Between a robot's shoulder and its elbow, 1,250 mm apart along x, this part carries everything beyond on one side only; 400 a year. Both joints bolt to the plane z = 175: a carrier 240 across at the shoulder (twelve M16 on a 190 circle, 11 kN m at peak) and one of 215 at the elbow (twelve M16 on 170, 9 kN m), while the load hangs in the plane z = 0. A balancer pulls up to 32 kN on a 40 mm pin at (−30, 188), seated at z = 245, and its cylinder needs the side beyond y = 230 between x = 200 and 650. Stop blocks bolt to the plane z = 170 at (212, 0) and (1,064, 60), with two M12 each, 34 apart, and a 30 mm conduit must run from joint to joint. Each joint takes an M16 × 1.5 oil plug on its axis, and an M8 screw at (0, −45) earths the part.

A load that hangs beside the arm twists it as well as bending it, and a closed box resists both. I cast it hollow in ductile iron, flat in the sand round one core, with 12 mm walls. At x = 380 the box is about 287 × 172. The shoulder's peak and the balancer's pull on its 190 mm lever can together bend it by 11 + 32 × 0.19 = 17 kN m. With its rounded corners it then sees about 26 MPa, so stiffness has been bought, not strength. The core's room also takes the conduit, which enters and leaves by 60 mm windows in the hubs.

Each hub has a 30 mm floor for its screws. At the shoulder they must grip 11,000 / (12 × 0.095) = 9.6 kN each by friction, which M16 screws of class 10.9 can do. A rounded lobe carries the balancer's pin out to z = 245. The stop blocks get solid pads, tapped 19 deep. The body bows to the −y side, by about 100 at x = 380.

CAD program (FreeCAD, mm):

```python
"""Link arm."""

import math
import FreeCAD as App
import Part
from FreeCAD import Vector


def polar(r, angle, centre=(0, 0)):
    return centre[0] + r * math.cos(math.radians(angle)), centre[1] + r * math.sin(math.radians(angle))


def ring_of(d, count, start=0, centre=(0, 0)):
    return [polar(d / 2, start + 360 * k / count, centre) for k in range(count)]


def place(x, y, angle=0):
    return App.Placement(Vector(x, y, 0), App.Rotation(Vector(0, 0, 1), angle))


class Holes:
    """Like holes along a plane's normal, from start to end. Threaded ones are tapped as far as tap."""

    def __init__(self, plane, spots, d, start, end, tap=None, fine=0):
        self.plane, self.spots, self.d = plane, spots, d
        self.start, self.end, self.tap, self.fine = start, end, tap, fine

    @property
    def pitch(self):
        return self.fine or {3: 0.5, 4: 0.7, 5: 0.8, 6: 1, 8: 1.25, 10: 1.5, 12: 1.75, 16: 2}[self.d]


class Reducer:
    """A cycloidal reducer about z, seated at z = 0, with its output face at rise."""

    def __init__(self, rise, carrier, carrier_spots):
        self.rise, self.carrier, self.carrier_spots = rise, carrier, carrier_spots


ACROSS = App.Placement()
draft = math.tan(math.radians(1.5))
shoulder = (350, 750)
link_length = 1250
a2_gear = Reducer(75, 240, ring_of(190, 12, 15))
a3_gear = Reducer(47, 215, ring_of(170, 12, 15))
grommet_d = 60
a2_seat = 100
pivot, pin_seat, lever_r = (-335, 640), 245, 190  # counterbalance; pivot and shoulder are places on the robot's column, while this part's origin is on the shoulder's axis
link_wall, link_parting, link_face, link_floor, link_rim = 12, 200, 170, 205, 335
link_seat = a2_seat + a2_gear.rise
link_rows = [(x, y0, y1, 178, top, (4, 5), link_parting) for x, y0, y1, top in [
    (-150, -250, 130, 322), (80, -260, 122, 330), (200, -272, 85, 342), (380, -242, 45, 350),
    (630, -192, 38, 345), (950, -155, 85, 330), (1200, -150, 146, 315), (1400, -150, 150, 310)]]
link_ends = dict(start=180, end=150)
link_hubs = [((0, 0), a2_gear, 140), ((link_length, 0), a3_gear, 130)]
lever = polar(lever_r, math.degrees(math.atan2(pivot[1] - shoulder[1], pivot[0] - shoulder[0])) - 90)  # dead centre with the link upright
block_size, block_spots, a2_stop_r, a3_stop_r, a3_stop_lead = (60, 50), [(-17, 0), (17, 0)], 212, 195, 18
STOP_BLOCKS = [place(a2_stop_r, 0), place(link_length, 0, 180 - a3_stop_lead) * place(a3_stop_r, 0)]
link_bolts = [Holes(place(*at), gear.carrier_spots, 17.5, link_seat, link_floor) for at, gear, _ in link_hubs]
link_plug_taps = Holes(ACROSS, [at for at, _, _ in link_hubs], 16, link_floor, link_seat, link_seat, fine=1.5)
block_taps = [Holes(at, block_spots, 12, link_face, link_face + 24, link_face + 19) for at in STOP_BLOCKS]
lever_bore = Holes(ACROSS, [lever], 40, pin_seat, 176)
core_vents = Holes(ACROSS, [(260, -110), (820, -70)], 6.6, 352, 176)
link_earth_tap = Holes(ACROSS, [(0, -45)], 8, link_floor, link_floor - 18, link_floor - 14)
conduit_z = 262


def turned(outline, at=ACROSS):
    """Revolves corners (r, z), or (r, z, fillet), about the z axis of a placement."""
    corners = [Vector(p[0], 0, p[1]) for p in outline]
    edges, last = [], corners[0]
    for i in range(1, len(corners)):
        corner = corners[i]
        if len(outline[i]) == 3:
            radius = outline[i][2]
            back = (corners[i - 1] - corner).normalize()
            ahead = (corners[i + 1] - corner).normalize()
            half = back.getAngle(ahead) / 2
            start = corner + back * (radius / math.tan(half))
            end = corner + ahead * (radius / math.tan(half))
            middle = corner + (back + ahead).normalize() * (radius / math.sin(half) - radius)
            edges += [Part.LineSegment(last, start), Part.Arc(start, middle, end)]
            last = end
        else:
            edges.append(Part.LineSegment(last, corner))
            last = corner
    edges.append(Part.LineSegment(last, corners[0]))
    half_section = Part.Face(Part.Wire([e.toShape() for e in edges]))
    solid = half_section.revolve(Vector(0, 0, 0), Vector(0, 0, 1), 360)
    return solid.transformed(at.toMatrix())


def rod(d, start, end, at=ACROSS):
    return Part.makeCylinder(d / 2, end - start, Vector(0, 0, start)).transformed(at.toMatrix())


def drill(*groups):
    """Cutters for groups of holes."""
    cutters = []
    for h in groups:
        mouth, r = h.start + math.copysign(0.5, h.start - h.end), h.d / 2
        side = [(r, h.end)] if h.tap in (None, h.end) else [(r, h.tap), (r - h.pitch / 2, h.tap), (r - h.pitch / 2, h.end)]
        cutters += [turned([(0, mouth), (r, mouth), *side, (0, h.end)], h.plane * place(*at)) for at in h.spots]
    return cutters


def pad(size, radius, levels, at=ACROSS):
    """A rounded rectangle carried through levels (z, inset)."""
    x, y = size[0] / 2 - radius, size[1] / 2 - radius
    rims = []
    for z, inset in levels:
        arcs = [Part.makeCircle(radius - inset, Vector(cx, cy, z), Vector(0, 0, 1), turn, turn + 90)
                for cx, cy, turn in ((x, y, 0), (-x, y, 90), (-x, -y, 180), (x, -y, 270))]
        edges = []
        for arc, following in zip(arcs, arcs[1:] + arcs[:1]):
            edges += [arc, Part.makeLine(arc.Vertexes[-1].Point, following.Vertexes[0].Point)]
        rims.append(Part.Wire(edges))
    return Part.makeLoft(rims, True, True).transformed(at.toMatrix())


def seat(d, mouth, floor, at=ACROSS):
    """A pilot bore with its lead-in."""
    lead = math.copysign(0.5, floor - mouth)
    return turned([(0, mouth - lead), (d / 2 + 1, mouth - lead), (d / 2, mouth + lead), (d / 2, floor), (0, floor)], at)


def spline(points, start, end):
    """A smooth cubic through points at whole parameters, with start and end as its derivatives there."""
    n = len(points) - 1
    factors, terms = [0], [start]
    for i in range(1, n):
        factors.append(1 / (4 - factors[-1]))
        terms.append(((points[i + 1] - points[i - 1]) * 3 - terms[-1]) * factors[-1])
    slopes = [end]
    for factor, term in zip(factors[::-1], terms[::-1]):
        slopes.append(term - slopes[-1] * factor)
    slopes = slopes[::-1]
    poles = [points[0], points[0] + start * (1 / 3)]
    poles += [points[i] * 2 - points[i + 1] + (slopes[i] * 2 + slopes[i + 1]) * (1 / 3) for i in range(1, n)]
    poles += [points[n] - end * (1 / 3), points[n]]
    curve = Part.BSplineCurve()
    curve.buildFromPolesMultsKnots(poles, [4] + [1] * (n - 1) + [4], [float(k) for k in range(n + 1)], False, 3)
    return curve.toShape()


def section(x, y0, y1, z0, z1, above, below, mid, slope):
    """The outline across x: y0 to y1 wide at height mid, z0 to z1 high, with draft from mid. above and below: 2 is an ellipse, 6 nearly square."""
    y, half, edges = (y0 + y1) / 2, (y1 - y0) / 2, []
    for high, power in zip((z1 - mid, z0 - mid), (above, below)):
        lean = min(slope * abs(high), 0.6 * half)
        turns = [k * math.pi / 400 for k in range(401)]
        rise = [abs(math.sin(t)) ** (2 / power) if 0 < k < 400 else 0 for k, t in enumerate(turns)]
        fine = [Vector(x, y + (half - lean * r) * math.copysign(abs(math.cos(t)) ** (2 / power), math.cos(t)), mid + high * r) for t, r in zip(turns, rise)]
        run = [0]
        for a, b in zip(fine, fine[1:]):
            run.append(run[-1] + (b - a).Length)
        points, i = [fine[0]], 0
        for k in range(1, 18):
            s = run[-1] * k / 18
            while run[i + 1] <= s:
                i += 1
            points.append(fine[i] + (fine[i + 1] - fine[i]) * ((s - run[i]) / (run[i + 1] - run[i])))
        points.append(fine[-1])
        ways = [Vector(0, -lean, way * high).normalize() * (run[-1] / 18) for way in (1, -1)]
        edges.append(spline(points, *ways))
    return Part.Wire(edges)


def barrel(row, depth):
    """Rows that close an end as a barrel about z."""
    x, y0, y1, z0, z1, n, mid = row
    y, rows = (y0 + y1) / 2, []
    for f in (0.12, 0.2, 0.3, 0.4, 0.5, 0.6, 0.7, 0.8, 0.87, 0.93, 0.97, 0.99, 1):
        fz = 1 - (1 - f) ** 4 * 0.2
        rows.append((x + depth * (1 - math.sqrt(1 - f * f)), y + (y0 - y) * f, y + (y1 - y) * f, mid + (z0 - mid) * fz, mid + (z1 - mid) * fz, n, mid))
    return rows


def even(flat):
    """Rows at even steps, on curves that pass through the given rows and never overshoot them."""
    steps = [math.hypot(b[0] - a[0], max(abs(v - u) for u, v in zip(a[1:5], b[1:5]))) for a, b in zip(flat, flat[1:])]
    rates = [[(v - u) / h for u, v in zip(a, b)] for a, b, h in zip(flat, flat[1:], steps)]
    slopes = [rates[0], *([2 * p * q / (p + q) if p * q > 0 else 0 for p, q in zip(a, b)] for a, b in zip(rates, rates[1:])), rates[-1]]
    out, count = [], min(max(round(sum(steps) / 15), 20), 40)
    for i in range(count):
        s, k = i * sum(steps) / (count - 1), 0
        while k < len(steps) - 1 and s > steps[k]:
            s, k = s - steps[k], k + 1
        t, h = s / steps[k], steps[k]
        out.append([(1 + 2 * t) * (1 - t) ** 2 * a + t * (1 - t) ** 2 * h * p + t * t * (3 - 2 * t) * b + t * t * (t - 1) * h * q for a, b, p, q in zip(flat[k], flat[k + 1], slopes[k], slopes[k + 1])])
    return out


def body(rows, wall=0, start=0, end=0):
    """A smooth solid along x through rows (x, y0, y1, z0, z1, n, mid), or with wall the room in it. start and end are the depths of barrel ends."""
    if wall:
        near = [(rows[max(k - 1, 0)], rows[min(k + 1, len(rows) - 1)]) for k in range(len(rows))]
        rows = [(r[0], *(r[i] + wall * math.hypot(1, (b[i] - a[i]) / (b[0] - a[0])) * (1 if i % 2 else -1) for i in range(1, 5)), *r[5:]) for r, (a, b) in zip(rows, near)]
    if start:
        rows = barrel((rows[0][0] + wall, *rows[0][1:]), start - wall) + rows[1:]
    if end:
        rows = rows[:-1] + barrel((rows[-1][0] - wall, *rows[-1][1:]), wall - end)[::-1]
    rows = even([(*r[:5], *r[5], r[6]) for r in rows])
    near = [(rows[max(k - 1, 0)], rows[min(k + 1, len(rows) - 1)]) for k in range(len(rows))]
    steep = [min(math.hypot(1, max(abs(b[1] - a[1]), abs(b[2] - a[2])) / (b[0] - a[0])), 4) for a, b in near]
    return Part.makeLoft([section(*r, draft * s) for r, s in zip(rows, steep)], True, wall > 0, False, 8)


def link_skin():
    skin = body(link_rows, **link_ends)
    for at, _, r in link_hubs:
        skin = skin.fuse(turned([(0, link_face), (r - 1, link_face), (r, link_parting), (r - 4, link_rim, 8), (0, link_rim)], place(*at)))
    lobe = place(*lever, math.degrees(math.atan2(lever[1], lever[0]))) * place(-30, 0)
    skin = skin.fuse(pad((170, 110), 54, [(180, 5), (185, 0.5), (link_parting, 0), (pin_seat - 6, 1.2), (pin_seat, 7)], lobe))
    for at in STOP_BLOCKS:
        skin = skin.fuse(pad(block_size, 6, [(link_face, -2), (link_face + 20, -5)], at))
    return skin.removeSplitter()


def link_room():
    room = body(link_rows, link_wall, **link_ends)
    room = room.common(Part.makeBox(link_length - 40 + 105, 2000, 2000, Vector(-105, -1000, -1000)))
    for at in STOP_BLOCKS:
        room = room.cut(pad(block_size, 8, [(link_face, -2), (link_face + 32, 0)], at))
    for (at, _, r), turn in zip(link_hubs, (180, 0)):
        hub = place(*at, turn)  # -x points along the link, to the other hub
        room = room.cut(rod(2 * r - 16, link_face, 360, hub))
        room = room.fuse(turned([(0, link_floor + 2), (r - 26, link_floor + 2, 3), (r - 22, 370), (0, 370)], hub))
        window = Part.makeCylinder(grommet_d / 2, 90, Vector(-80, 0, conduit_z), Vector(-1, 0, 0))  # cable window
        room = room.fuse(window.transformed(hub.toMatrix()))
    return room.removeSplitter()


link = link_skin().cut(link_room())
for at, gear, r in link_hubs:
    link = link.cut(seat(gear.carrier, link_face, link_seat, place(*at)))
    link = link.cut(rod(2 * r - 60, link_floor, link_floor + 5, place(*at)))
link = link.cut(drill(*link_bolts, link_plug_taps, *block_taps, lever_bore, core_vents, link_earth_tap))

result = link
Part.show(result)
```
